At the free end of a robot's flipper, two chain sprockets turn together on a fixed axle, and this part joins them to their bearings. From its middle, the sprockets lie between 13 and 17 mm on each side; they are 4 mm thick, bored 34.2 mm, and held by four countersunk M4 × 10 screws on a 46 mm circle. Two 12 × 28 × 8 bearings have their outer faces level with the sprockets' outer faces. The axle is 15 mm thick between them. When the belt pulls hardest, its two runs load the tip with about 1.5 kN, in dust and with knocks. Allow for 12 a year.

The bearing seats and the sprocket seats must share one axis, so the part is turned from 6061-T6, from both ends.

Each sprocket sits on a 34 mm spigot against a 56 mm flange. The flange is 6.5 mm thick, because a 10 mm screw reaches 6 mm past the sprocket. The tapped holes go straight through both flanges, so one drilling serves both sprockets and keeps their teeth in line.

The bearing seats are 8 mm deep and bored to 27.99 mm for a press fit. Under the spigots 3 mm of wall remains. The bore between the seats is 25 mm, which gives each outer ring a 1.5 mm shoulder and clears the axle by 5 mm all round. Between the flanges the outside drops to a 36 mm waist, as only the wall round the bore is needed there.

CAD program (CadQuery, mm):

```python
"""Tip drum."""

import cadquery as cq

EDGE = 0.5

B6001_OUTSIDE = 28
B6001_WIDTH = 8
B6001_SEAT = B6001_OUTSIDE - 0.01  # Housing bore, M7.
ROW = 15  # from a track's middle to each of its two chains
SPROCKET_T = 4
TIP_BORE = 34
TIP_CIRCLE = 46
TIP_SCREWS = 4
HUB_FLANGE_T = 6.5
PAIR_HALF = ROW + SPROCKET_T / 2  # half the width over a pair of sprockets
TIP_FLANGE = 56
TIP_WAIST = 36
TIP_DRUM_BORE = 25


def spool(pilot, flange, waist):
    """Corners of two sprocket seats with their flanges, about the track's middle."""
    face = ROW - SPROCKET_T / 2
    half = [(waist, face - HUB_FLANGE_T), (flange, face - HUB_FLANGE_T), (flange, face), (pilot, face), (pilot, PAIR_HALF)]
    return [(d, -z) for d, z in reversed(half)] + half


TIP_SHOULDER = PAIR_HALF - B6001_WIDTH


def make_tip_drum():
    corners = [
        (B6001_SEAT, -PAIR_HALF),
        *spool(TIP_BORE, TIP_FLANGE, TIP_WAIST),
        (B6001_SEAT, PAIR_HALF),
        (B6001_SEAT, TIP_SHOULDER),
        (TIP_DRUM_BORE, TIP_SHOULDER),
        (TIP_DRUM_BORE, -TIP_SHOULDER),
        (B6001_SEAT, -TIP_SHOULDER),
    ]
    drum = (
        cq.Workplane("XZ")
        .polyline([(d / 2, z) for d, z in corners])
        .close()
        .revolve(360, (0, 0, 0), (0, 1, 0))
    )
    # both ends, inside and out
    drum = drum.faces("<Z or >Z").edges().chamfer(EDGE)
    # flange rims on the sprocket side
    drum = (
        drum.edges("%CIRCLE")
        .filter(lambda e: e.radius() > TIP_FLANGE / 2 - 0.01 and abs(e.Center().z) > ROW - SPROCKET_T / 2 - 0.01)
        .chamfer(EDGE)
    )
    screws = (
        cq.Workplane("XY")
        .polarArray(TIP_CIRCLE / 2, 0, 360, TIP_SCREWS)
        .circle(4 / 2)
        .extrude(PAIR_HALF, both=True)
    )
    return drum.cut(screws)


result = make_tip_drum()
```
